Four free-running web rollers in a labelling machine each turn on a fixed axle, held at one end only so that the web can be slipped on from the side.

- Fixed end: a recess 12.1 mm across and 3 mm deep in an aluminium mount. An M8 screw comes through the mount from behind and reaches 13 to 15 mm past the recess floor.
- On the axle, from the mount: a 12.2 mm spacer, then a roller 205 mm long over its plastic bushes, whose bores are 12.25 mm. There is one bush in each end of the roller, centred 19 and 211 mm from the mount. The roller needs 0.5 to 1 mm of end play.
- Free end: an 18 mm washer and an M6 x 12 screw keep the roller on.
- Load: two web strands of 24 N, together 48 N at most, at 122 mm from the mount.
- Speed: 240 rpm. No lubrication.
- 600 a year.

Plastic bushes run dry on this axle, so its surface must be hard, smooth and true. Ground, hardened 12 mm shafting has that as bought. The shop only faces it to length and taps the ends.

The length is 221 mm: 3 mm in the recess and 218 mm for a stack of 217.2 mm, which leaves 0.8 mm of end play. The washer seats on the axle's end, so tightening its screw cannot pinch the roller.

The roller passes the 48 N to the axle through its bushes, 22 N at the inner one and 26 N at the outer. As a cantilever, the axle bends about 0.39 mm at the outer bush, which moves the roller about 0.21 mm at the web. The axle's stress at the mount, round the threaded hole, is 43 MPa.

The mounting end has an M8 thread 18 mm deep, and the free end an M6 thread 13 mm deep. The M8 screw pulls the end face hard onto the recess floor, and that joint carries the 5.9 N m of bending. Small 0.3 mm chamfers help the axle into the recess and the bushes.

The model, in OpenSCAD:

```openscad
// Roller axle. z = 0 is the face of the free end; the end in the mount is at z = 221.

$fn = 96;

AXLE_D = 12;
AXLE_L = 221;
EDGE = 0.3;
M6_PITCH = 1;
M8_PITCH = 1.25;
eps = 0.01;

// A turned bar along z from 0, with both ends chamfered by edge.
module turned_bar(diameter, length, edge) {
    r = diameter / 2;
    rotate_extrude()
        polygon([
            [0, 0],
            [r - edge, 0],
            [r, edge],
            [r, length - edge],
            [r - edge, length],
            [0, length]
        ]);
}

// Hole down from z = 0.
module drill(diameter, depth) {
    translate([0, 0, -depth])
        cylinder(d = diameter, h = depth + eps);
}

// Blind thread, with the tap drill three pitches deeper.
module tap(size, depth, pitch) {
    drill(size, depth);
    drill(size - pitch, depth + 3 * pitch);
}

difference() {
    turned_bar(AXLE_D, AXLE_L, EDGE);
    rotate([180, 0, 0]) tap(6, 13, M6_PITCH);
    translate([0, 0, AXLE_L]) tap(8, 18, M8_PITCH);
}
```
